A tilting mirror hangs between two of these, each standing out from a round base on the wall. It is the fixed half of a friction pivot.

- Base: flat seat 29 mm across. An M6 screw comes up through its middle and reaches 12 mm past the seat.
- Pivot axis: parallel to the wall, 61.5 mm from the seat.
- Along that axis, from the post's centre line, outward positive: a 12.7 mm collar ends at −10.1 mm; nylon washers, 12 × 1.6 mm, lie from −10.1 to −8.5 and from −1 to 0.6; a 12.7 mm washer and 12.5 mm springs follow to 4.7; then the 12 mm neck of a knob, whose 18 mm head starts at 13.7.
- The plated journal is 6.06 mm. Brackets may stand 1.5 degrees out of line.
- Load: 150 N toward the floor at the pivot, or 150 N straight off the wall.
- Chrome look, steam, cleaners.
- 4,000 a year.

A ball on a slim stem turns from one brass bar, polishes easily and takes chrome. The ball is 25 mm across, so 13.5 mm recesses can sink the washers, springs and the knob's neck into it. Their floors are at −8.5 and −1 mm, leaving 7.5 mm of bearing between them. The bore is 6.3 mm: 0.24 mm of play over 7.5 mm allows 1.8 degrees.

The stem is 14 mm. Just above the foot's cove, 53 mm from the axis, 150 N gives 150 × 53 / 260 mm³ = 31 MPa, which is low for brass even with the screw hole in it.

The foot is 26 mm across and 5 mm high, to spread the tipping load on the seat. A 3.5 mm cove and a 5 mm blend under the ball soften the stem's ends and can be followed by a pointed insert. The foot is tapped M6, 14 mm deep, for 12 mm of screw. Cross-bore and recesses are milled after turning.

The part in OpenSCAD (millimetres):

```openscad
// Post.

$fn = 96;
eps = 0.01;

DEPTH = 95;
BALL_D = 25;
FOOT_D = 26;
FOOT_H = 5;
FOOT_ROUND = 2;
FOOT_COVE = 3.5;
STEM_D = 14;
STEM_BLEND = 5;
AXIS_OUT = DEPTH - BALL_D / 2;
ROSE_H = 21;
POST_L = AXIS_OUT - ROSE_H;           // foot to ball centre
POST_TAP = 14;
POST_DRILL = 17;
THREAD_D = 6;
CORE_D = 5;
BORE_D = 6.3;                         // 0.24 over the plated journal: the brackets may be 1.8 degrees out of line
RECESS_D = 13.5;                      // washers are sunk in the ball
INNER_SEAT = -8.5;
OUTER_SEAT = -1;

// Points along an arc, without its end point
function arc(centre, r, from, to) =
    let (n = ceil($fn * abs(to - from) / 360))
    [for (i = [0 : n - 1])
        let (a = from + (to - from) * i / n)
        centre + r * [cos(a), sin(a)]];

// A blind M6 hole, ending in the drill's point.
module tapped_hole(thread, drilled) {
    rotate_extrude()
        polygon([
            [0, -eps],
            [THREAD_D / 2, -eps],
            [THREAD_D / 2, thread],
            [CORE_D / 2, thread],
            [CORE_D / 2, drilled],
            [0, drilled + CORE_D / 2 / tan(59)],
        ]);
}

// The blend between stem and ball: its centre, and where it meets the ball
blend_x = STEM_D / 2 + STEM_BLEND;
blend_drop = sqrt(pow(BALL_D / 2 + STEM_BLEND, 2) - pow(blend_x, 2));
blend_angle = atan2(blend_drop, blend_x);

module post() {
    rotate_extrude()
        polygon(concat(
            [[0, 0], [FOOT_D / 2, 0]],
            arc([FOOT_D / 2 - FOOT_ROUND, FOOT_H - FOOT_ROUND], FOOT_ROUND, 0, 90),
            [[FOOT_D / 2 - FOOT_ROUND, FOOT_H]],
            arc([STEM_D / 2 + FOOT_COVE, FOOT_H + FOOT_COVE], FOOT_COVE, 270, 180),
            [[STEM_D / 2, FOOT_H + FOOT_COVE]],
            arc([blend_x, POST_L - blend_drop], STEM_BLEND, 180, 180 - blend_angle),
            arc([0, POST_L], BALL_D / 2, -blend_angle, 90),
            [[0, POST_L + BALL_D / 2]]
        ));
}

difference() {
    post();
    tapped_hole(POST_TAP, POST_DRILL);

    translate([0, 0, POST_L]) {
        // bore
        rotate([0, 90, 0])
            cylinder(d = BORE_D, h = BALL_D, center = true);
        // outer recess
        translate([OUTER_SEAT, 0, 0])
            rotate([0, 90, 0])
                cylinder(d = RECESS_D, h = BALL_D);
        // inner recess
        translate([INNER_SEAT, 0, 0])
            rotate([0, -90, 0])
                cylinder(d = RECESS_D, h = BALL_D);
    }
}
```
